Design the support that stands each end frame of two tuning capacitors on the floor of a radio-frequency unit, four to a unit and 1,200 a year. Taking the floor, the frame's outer face and its centre line as datums, the frame has two 3.4 mm holes 9 mm to each side and 9 mm up, for M3 screws entered from its far side, and the floor has M3 studs 16 mm to each side and 10.5 mm out from the frame, which may itself stand up to 1 mm nearer or farther. A knob torque of up to 0.2 N m must be held, and stator rods with 9 mm washers, 26 mm to each side and 21 mm up, carry 2 kV peak against this earthed part in room air.

Two faces at right angles have to be joined, one of them adjustable, so this is an angle laser cut from 1.52 mm steel and bent once. Zinc plating after cutting also covers the edges.

- **Adjustment:** the floor slots are 3.4 mm wide and 5.4 mm long. An M3 stud can shift 1.2 mm either way, so the foot follows the frame instead of bending it.
- **Upright:** it is 30 mm wide and 14.5 mm high, which keeps its corners 8.3 mm from the live rod washers. Two 4.2 mm holes take press-in M3 nuts, because the screws come from the far side and the 1.52 mm sheet would hold only three turns of their thread. The holes start 3.9 mm above the bend, clear of the stretched metal.
- **Base:** it widens to 41 mm to reach the studs. The wings begin beyond the bend, so only the 30 mm strip is folded.
- **Load:** with the studs 32 mm apart, the full knob torque puts 200/32 = 6 N on each, even if one foot takes it all.

The model, in CadQuery:

```python
"""Capacitor foot."""

import cadquery as cq

SHEET = 1.52
CLEAR_M3 = 3.4
CLINCH_M3 = 4.2
FOOT_W, FOOT_H, FOOT_SCREW, FOOT_STUD, FOOT_SLOT = 30, 14.5, (9, 9), (16, 10.5), 2  # angle feet

FOOT_SLOTS = [(s * FOOT_STUD[0], FOOT_STUD[1]) for s in (-1, 1)]
FOOT_NUTS = [(s * FOOT_SCREW[0], FOOT_SCREW[1]) for s in (-1, 1)]

# bent strip
angle = (
    cq.Workplane("YZ")
    .polyline([
        (0, 0),
        (FOOT_STUD[1], 0),
        (FOOT_STUD[1], SHEET),
        (SHEET, SHEET),
        (SHEET, FOOT_H),
        (0, FOOT_H),
    ])
    .close()
    .extrude(FOOT_W / 2, both=True)
    .edges(cq.selectors.NearestToPointSelector((0, SHEET, SHEET)))
    .fillet(SHEET)
    .edges(cq.selectors.NearestToPointSelector((0, 0, 0)))
    .fillet(2 * SHEET)
)

# wide tab for the studs
tab = (
    cq.Workplane("XY")
    .center(0, FOOT_STUD[1])
    .rect(2 * FOOT_STUD[0] + 9, 10)
    .extrude(SHEET)
    .edges("|Z")
    .fillet(2)
)

foot = (
    angle.union(tab)
    .copyWorkplane(cq.Workplane("XY"))
    .pushPoints(FOOT_SLOTS)
    .slot2D(FOOT_SLOT + CLEAR_M3, CLEAR_M3, 90)
    .cutBlind(SHEET)
    .copyWorkplane(cq.Workplane("XZ"))
    .pushPoints(FOOT_NUTS)
    .circle(CLINCH_M3 / 2)
    .cutBlind(-SHEET)
)

result = foot
```
